This is the left side of a cleaning robot's bumper, and also the door to a litter drawer behind it. Staff take it off daily, without tools.

Datum: the robot's centre on the floor; x rearward, left is -y.

- The nose moulding ends at x -201. Continue its outside: a rim 10 mm proud up to z 57, an upright face to z 114, then a band that slopes in to the body at z 135.
- Lower edge no closer to the floor than 35 mm.
- The fixed side panel begins at x -11. The bumper slides back 6 mm and yaws 2.2 degrees about x -135, y 0.
- It hangs on a steel bar, outer face at y -180, with rubber grommets for 8 mm snap studs at (x, z) -180, 87; -163, 101; -108, 101. Each stud has a 3.5 × 8 self-tapping shank and seats 3.5 mm outside the bar.
- The drawer's tab reaches y -192.
- Knocks, wet floors; 2,000 a year.

A curved visible skin that takes knocks and needs bosses inside calls for injection moulding, in tough PC-ABS with a 3 mm wall. The tool opens sideways. The proud rim and the sloping band both face that way, so no slide is needed.

The rear end stops at x -28. Full yaw moves it back 220 × sin 2.2° = 8.4 mm and the slide adds 6, so 14.4 of the 17 mm to the side panel are used. The lower edge is 38 mm above the floor.

Three round bosses, 7 mm across, reach in to the studs' seats. The wall curves away from the straight bar, so each has its own length. Their 2.8 mm holes are cored down into the wall, which keeps a thick lump from forming there and sinking the outside. A pull takes the skirt off, but a side knock must not. The three studs are not in one line, yet they differ by only 14 mm in height, and the rim juts out over 30 mm below the lowest. On the studs alone, a push on the rim would pull the middle stud outward with about three to six times its force, and the skirt could tilt and come unsnapped. So its front edge has a tongue from z 97 to 109, 3 mm thick, that reaches 4 mm forward behind the nose moulding's wall and holds the top in. The tool forms it without a slide, and its joint is no thicker than the wall.

A knock near the front edge would still turn the skirt about the tongue and the front stud, and pull the rear stud with over half its force. The nose moulding's designer is therefore asked for a lip, from z 42 to 50, 3 mm thick, that reaches 6 mm back behind the skirt's rim, 0.6 mm clear of it, and props it. The skirt is plain inside there.

Staff pull the rear end off first. As the skirt swings, its rim, about 16 mm further out than the tongue, meets the nose moulding's end and pushes the skirt back. A long, close tongue would then jam the front stud in its grommet. So the tongue is short and stands 1.5 mm clear of the nose moulding's wall, and the seam there widens from 0.6 mm at the top to 1 mm at the rim. In a knock, this gap lets the middle stud move out by about 1 mm, and it takes about 5 to come out. The swing should be tried with a printed skirt before the tool is cut.

CAD program (FreeCAD, mm):

```python
"""Left skirt. It pulls off its three studs' grommets, and is the litter tray's door."""

import math
import FreeCAD as App
import Part
from FreeCAD import Vector

CLEARANCE = 38
WALL, SEAM = 3, 0.6
BODY = [(-231, 0), (-227, 66), (-218, 112), (-205, 146), (-180, 173), (-143, 188), (-88, 197), (-15, 202), (60, 203), (130, 200), (182, 186), (223, 151), (247, 95), (255, 0)]
NOSE = [(-259, 0), (-255, 72), (-246, 125), (-228, 163), (-197, 191), (-155, 205), (-92, 209), (-15, 210), (60, 210), (132, 208), (187, 193), (229, 157), (254, 98), (262, 0)]
DRAFT, SLIGHT = math.tan(math.radians(0.75)), math.tan(math.radians(0.52))
FOOT_Z = 135
RIM_PROUD, RIM_TOP, BAND_Z, BUMPER_SEAM_X, SKIRT_END_X = 10, 57, 114, -201, -28
SHEET = 2
BAR_Y = 180
SKIRT_STUDS = [(-180, 87), (-163, 101), (-108, 101)]
TONGUE_Z, TONGUE_REACH, TONGUE_GAP = (97, 109), 4, 1.5  # the gap to the nose moulding's wall lets the skirt swing off
RIGHT = Vector(0, 1, 0)
PILOT = {2.9: 2.3, 3.5: 2.8}

STUD_GROMMETS = [Vector(x, SHEET - BAR_Y, z) for x, z in SKIRT_STUDS]
STUDS = [place - RIGHT * (SHEET + 3.5) for place in STUD_GROMMETS]


def peg(place, d, start, end, taper):
    """A round from start to end along RIGHT from a place, which widens by taper a side and millimetre."""
    length = abs(end - start)
    return Part.makeCone(d / 2, d / 2 + taper * length, length, place + RIGHT * start, RIGHT * (end - start))


def drawn_in(plan, inset):
    """A half plan moved inward."""
    row = [Vector(x, y, 0) for x, y in [(plan[1][0], -plan[1][1]), *plan, (plan[-2][0], -plan[-2][1])]]
    moved = []
    for a, b, c in zip(row, row[1:], row[2:]):
        back, on = b - a, c - b
        way = back * (on.Length / back.Length) + on * (back.Length / on.Length)
        way.normalize()
        moved.append((b.x + way.y * inset, b.y - way.x * inset))
    return moved


def spline(points, start, end, knots):
    """A smooth cubic through the points at these knots, with these derivatives at its ends."""
    gaps = [0.0, *[b - a for a, b in zip(knots, knots[1:])], 0.0]
    poles, ratios = [points[0] + start * (gaps[1] / 3)], [0.0]
    for k in range(1, len(points) - 1):
        a, b, c, d = gaps[k - 1:k + 3]
        low, high = c * c / (a + b + c), b * b / (b + c + d)
        pivot = c * (a + b) / (a + b + c) + b * (c + d) / (b + c + d) - low * ratios[-1]
        poles.append((points[k] * (b + c) - poles[-1] * low) * (1 / pivot))
        ratios.append(high / pivot)
    poles.append(points[-1] - end * (gaps[-2] / 3))
    for k in range(len(points) - 2, 0, -1):
        poles[k] = poles[k] - poles[k + 1] * ratios[k]
    curve = Part.BSplineCurve()
    curve.buildFromPolesMultsKnots([points[0], *poles, points[-1]], [4] + [1] * (len(knots) - 2) + [4], knots, False, 3)
    return curve


def ring(plan, z):
    """The closed outline of a half plan on a level plane."""
    knots = [math.fsum(math.dist(a, b) for a, b in zip(BODY[:k], BODY[1:k + 1])) for k in range(len(BODY))]
    ends = [math.dist(*plan[:2]) / math.dist(*BODY[:2]), -math.dist(*plan[-2:]) / math.dist(*BODY[-2:])]
    sides = [spline([Vector(x, side * y, z) for x, y in plan], *[Vector(0, side * e, 0) for e in ends], knots) for side in (1, -1)]
    sides[1].reverse()
    return Part.Wire([side.toShape() for side in sides])


def column(plan, inset, z0, z1):
    return Part.Face(ring(drawn_in(plan, inset), z0)).extrude(Vector(0, 0, z1 - z0))


def nose_skin(inset=0):
    """Rim, face and sloping band of the bumper."""
    levels = [(NOSE, 4 - RIM_PROUD, 20), (NOSE, -RIM_PROUD, RIM_TOP - 4 - 0.3 * inset), (NOSE, 2.5 - RIM_PROUD, RIM_TOP - 0.7 * inset), (NOSE, 0, RIM_TOP + 5 - 0.6 * inset),
              (NOSE, 1, BAND_Z - 3 - 0.2 * inset), (NOSE, 3, BAND_Z + 1 - 0.55 * inset), (BODY, 0, FOOT_Z - 0.55 * inset), (BODY, 12, FOOT_Z + 12)]
    return Part.makeLoft([ring(drawn_in(plan, step + inset), z) for plan, step, z in levels], True, True)


def bosses(places):
    """Bosses that stand from the shell's wall to the studs' seats, which lie SHEET outside the places."""
    skin = nose_skin(WALL / 2)
    return [peg(p, 7, -SHEET, -60, DRAFT).common(skin) for p in places]


def pilots(places, depths):
    """Their holes, cored down into the wall."""
    return [peg(p, PILOT[3.5], 0, -depth, -SLIGHT) for p, depth in zip(places, depths)]


def band_trim():
    return column(BODY, 2, BAND_Z + 8, FOOT_Z + 20)


def ahead_of_skirt():
    """Leans for the tool's outer half, which forms the front edge outside the tongue."""
    x = BUMPER_SEAM_X + SEAM
    corners = [Vector(-400, -300, 0), Vector(x + 150 * SLIGHT, -300, 0), Vector(x - 150 * SLIGHT, 0, 0), Vector(-400, 0, 0)]
    return Part.Face(Part.makePolygon(corners + corners[:1])).extrude(Vector(0, 0, 300))


def tongue():
    """Reaches forward behind the nose moulding's wall, and holds the skirt's top in."""
    x0, x1, (z0, z1) = BUMPER_SEAM_X + SEAM - TONGUE_REACH, BUMPER_SEAM_X + SEAM + WALL, TONGUE_Z

    def section(by, y):
        corners = [Vector(x0 + by, y, z0 + by), Vector(x1 - by, y, z0 + by), Vector(x1 - by, y, z1 - by), Vector(x0 + by, y, z1 - by)]
        return Part.makePolygon(corners + corners[:1])

    stem = Part.makeLoft([section(0, -200), section(40 * SLIGHT, -160)], True, True)
    room = ahead_of_skirt().cut(nose_skin(WALL + TONGUE_GAP))  # for the nose moulding's wall
    return stem.cut(nose_skin(2 * WALL + TONGUE_GAP)).cut(room).common(nose_skin(WALL / 2))


screws = [stud + RIGHT * SHEET for stud in STUDS]
depths = (12.5, 18.5, 23.5)

part = nose_skin().cut(nose_skin(WALL))
part = part.common(Part.makeBox(SKIRT_END_X + 300, 200, FOOT_Z - SEAM - CLEARANCE, Vector(-300, -300, CLEARANCE)))
part = part.cut(band_trim()).cut(ahead_of_skirt())
part = part.fuse(tongue()).removeSplitter()
part = part.fuse(bosses(screws)).removeSplitter()
part = part.cut(pilots(screws, depths))

result = part
Part.show(result)
```
